- Joins the two printed forearm supports of a wrist exoskeleton and keeps them in line.
- Datum: the rail's front tip, distances rearward.
- Front support: a block 14 mm high holds the first 18.4 mm.
- Rear support: holds the rail from 106.75 to 126 mm.
- Both sockets are shaped to suit the rail. Each block takes one M3 screw from above, 7 mm from the rail's end.
- Load: 50 N downward, 122 mm from the tip and 46 mm to the side, so it bends and twists.
- Neither support may turn on the rail.
- An air hose is clipped along the free length.
- Length changes with each wearer; 20 a year. Worn on the arm, so mass counts.

At the front socket the load bends the rail with 50 N × 104.5 mm = 5.2 N m and twists it with 2.3 N m. Drawn 6061-T6 tube, 7.5 mm outside and 3.5 mm inside, carries this only once the play under it is filled at the socket's mouth. The section where the end flat starts has about 32 mm³ and sees 163 MPa, or about 170 with the twist, against a yield of 240. The cross hole, 7 mm from the tip, leaves only about 15 mm³. The socket is printed with 0.2 mm of play, and the screw draws the rail up to its roof, so a gap is left below, where the load presses the rail at the mouth. Until that gap closes, the screw alone holds the rail up against the load: the hole can see up to 50 N × 115 mm = 5.8 N m, or about 380 MPa, and yield. The gap at the front socket's mouth must therefore be filled with epoxy, with the screw tight and the rail waxed so that it still comes out. The rail then bears at the mouth and at its tip, and the bending at the hole is down to 5.2 N m × 7 / 18.4 = 2.0 N m, or about 130 MPa.

A round tube alone would turn in its sockets. Each end therefore has a flat 17.5 mm long, 2.75 mm above the axis. An M3 thread across the tube, 7 mm from the end, lets the cross screw pull that flat against the socket.

The tube is cut to the wearer's length, faced and chamfered 0.5 mm. Both flats and both threads are cut in one set-up, so that the two supports stand true to each other. It is tumbled, then anodised with the threads masked.

CAD program (build123d, mm):

```python
"""Rail."""

from build123d import *

M3 = 3.0
RAIL_D, RAIL_L, RAIL_CHAMFER = 7.5, 126.0, 0.5
RAIL_BORE = 3.5  # drawn tube 7.5 x 2
RAIL_FLAT, FLAT_L = 2.75, 17.5  # above the axis, at both ends; they key into D-shaped sockets
CROSS_SCREW_AT = 7.0

with BuildPart() as rail:
    with BuildSketch(Plane.YZ):
        Circle(RAIL_D / 2)
        Circle(RAIL_BORE / 2, mode=Mode.SUBTRACT)
    extrude(amount=-RAIL_L)
    chamfer(rail.edges().filter_by(GeomType.CIRCLE).group_by(SortBy.RADIUS)[-1], RAIL_CHAMFER)
    with BuildSketch(Plane.XY.offset(RAIL_FLAT)):
        with Locations((0, 0), (-RAIL_L, 0)):
            Rectangle(2 * FLAT_L, 2 * RAIL_D)
    extrude(amount=RAIL_D, mode=Mode.SUBTRACT)
    with Locations((-CROSS_SCREW_AT, 0), (CROSS_SCREW_AT - RAIL_L, 0)):
        Hole(M3 / 2)

result = rail.part
```
